Chips must not fall into the open top of a linear slide. This fixed part spans the opening, and the moving table passes beneath and around it. Heights z are in mm from the machine bed, y from the centreline.

- End plates stand 725 apart, with clearance holes for M4 screws at y = ±37.5, z = 97.5. It is lowered in from above, and comes off for greasing.
- The table's deck is at z = 90 out to y = ±63. Beside it are grooves from y = 63 to 69.5, with their floor at z = 73. Above them rise wings whose inner faces are at y = ±69.5.
- A load plate may lie across the wings at z = 112.5.
- The slide's frame has lips out to y = ±55, tops at z = 79. Chips mustn't get straight over them.
- A hand may press with 100 N at mid-span; the table must still pass.
- 1,000 a year.

A span of 725 mm with only 1.5 mm of air under its lowest edges calls for depth with little weight. I extrude a hollow section in 6063-T6, 12 mm deep, with 2 mm skins and ten cells. The skins alone give I of about 11,000 mm⁴, so 100 N at mid-span bends it 100 × 725³ / (48 × 70,000 × 11,000) = 1.0 mm.

The section is 133 mm wide and clears the wings by 3 mm a side. Skirts 2.2 mm thick hang into the table's grooves, 1.5 mm off the floor. They end 4.5 mm below the frame's lip tops, so a chip has to climb to get in.

Two screw ports are part of the section, so the M4 threads, 14 mm deep, are cut straight into its ends. The length is 724.8 mm. The skirts are cut back 1 mm at both ends, so that the cover doesn't wedge between the plates when it is lowered in tilted. It is anodised after machining.

The model, in CadQuery:

```python
"""Cover. Here z = 0 is the lower edge of the skirts, which lies 74.5 above the machine bed when the cover is fitted."""

import cadquery as cq

PITCH = {3: 0.5, 4: 0.7, 5: 0.8, 6: 1, 8: 1.25}  # ISO metric coarse
BASE_L = 725
COVER_L, COVER_W, COVER_H = BASE_L - 0.2, 133, 30
CROWN_HALF, CROWN_STEP, COVER_EAVE, COVER_UNDER = 40, 1, 24, 18
SKIRT_T, COVER_WALL, COVER_WEB, CELL_PITCH, OUTER_WEB_Y = 2.2, 2, 2.2, 12.5, 51
SKIRT_BACK, SKIRT_BACK_H = 1, 17  # the skirts end short, so that a tilted cover doesn't wedge between the plates
COVER_PORT_Y, COVER_PORT_Z, COVER_PORT_BOSS, COVER_PORT_SLIT, COVER_PORT_TAP = 3 * CELL_PITCH, 23, 7.6, 1.7, 14  # M4, their depth
SIDES = (-1, 1)


def pair(y, z):
    return [(side * y, z) for side in SIDES]


COVER_PORTS = pair(COVER_PORT_Y, COVER_PORT_Z)


def mirrored(half):
    return [*half, *((-y, *rest) for y, *rest in reversed(half))]


def symmetric(half):
    """A section from its right half, listed from the bottom up; a third number rounds that corner."""
    corners = mirrored(half)
    points = [(y, z) for y, z, *_ in corners]
    section = cq.Sketch().polygon([*points, points[0]])
    for y, z, *radius in corners:
        if radius:
            section = section.vertices(cq.selectors.NearestToPointSelector((y, z, 0))).fillet(radius[0]).reset()
    return section


half, low = COVER_W / 2, COVER_UNDER + COVER_WALL
slope_y, slope_z = CROWN_HALF + CROWN_STEP, COVER_H - CROWN_STEP
webs = [0, *(side * y for side in SIDES for y in (CELL_PITCH, 2 * CELL_PITCH, COVER_PORT_Y, OUTER_WEB_Y))]

cells = (
    symmetric([
        (half - SKIRT_T, low),
        (half - SKIRT_T, COVER_EAVE - COVER_WALL + 0.3),
        (COVER_PORT_Y, slope_z - COVER_WALL + 0.5),
        (COVER_PORT_Y - 0.7, COVER_H - COVER_WALL),
    ])
    .push([(y, COVER_H / 2) for y in webs])
    .rect(COVER_WEB, COVER_H, mode="s")
    .reset()
    .push(COVER_PORTS)
    .circle(COVER_PORT_BOSS / 2, mode="s")
    .reset()
    .clean()
    .vertices()
    .fillet(0.3)
    .reset()
)

outline = symmetric([
    (half - SKIRT_T, COVER_UNDER, 0.6),
    (half - SKIRT_T, 0, 0.7),
    (half, 0, 0.7),
    (half, COVER_EAVE, 1.5),
    (slope_y, slope_z),
    (CROWN_HALF, COVER_H),
])

cover = (
    cq.Workplane("YZ")
    .placeSketch(outline)
    .extrude(COVER_L)
    .cut(cq.Workplane("YZ").placeSketch(cells).extrude(COVER_L))
)

ports = cq.Workplane("YZ").pushPoints(COVER_PORTS).circle((4 - PITCH[4]) / 2).extrude(COVER_L)
slits = (
    cq.Workplane("YZ")
    .pushPoints(pair(COVER_PORT_Y - COVER_PORT_BOSS / 3, COVER_PORT_Z))
    .rect(COVER_PORT_BOSS / 2, COVER_PORT_SLIT)
    .extrude(COVER_L)
)
cover = cover.cut(ports).cut(slits)

for x, depth in ((0, COVER_PORT_TAP), (COVER_L, -COVER_PORT_TAP)):
    cover = cover.cut(cq.Workplane("YZ", origin=(x, 0, 0)).pushPoints(COVER_PORTS).circle(4 / 2).extrude(depth))

cover = cover.cut(
    cq.Workplane("XY")
    .pushPoints([(0, 0), (COVER_L, 0)])
    .box(2 * SKIRT_BACK, COVER_W, SKIRT_BACK_H, centered=(True, True, False))
)

result = cover
```
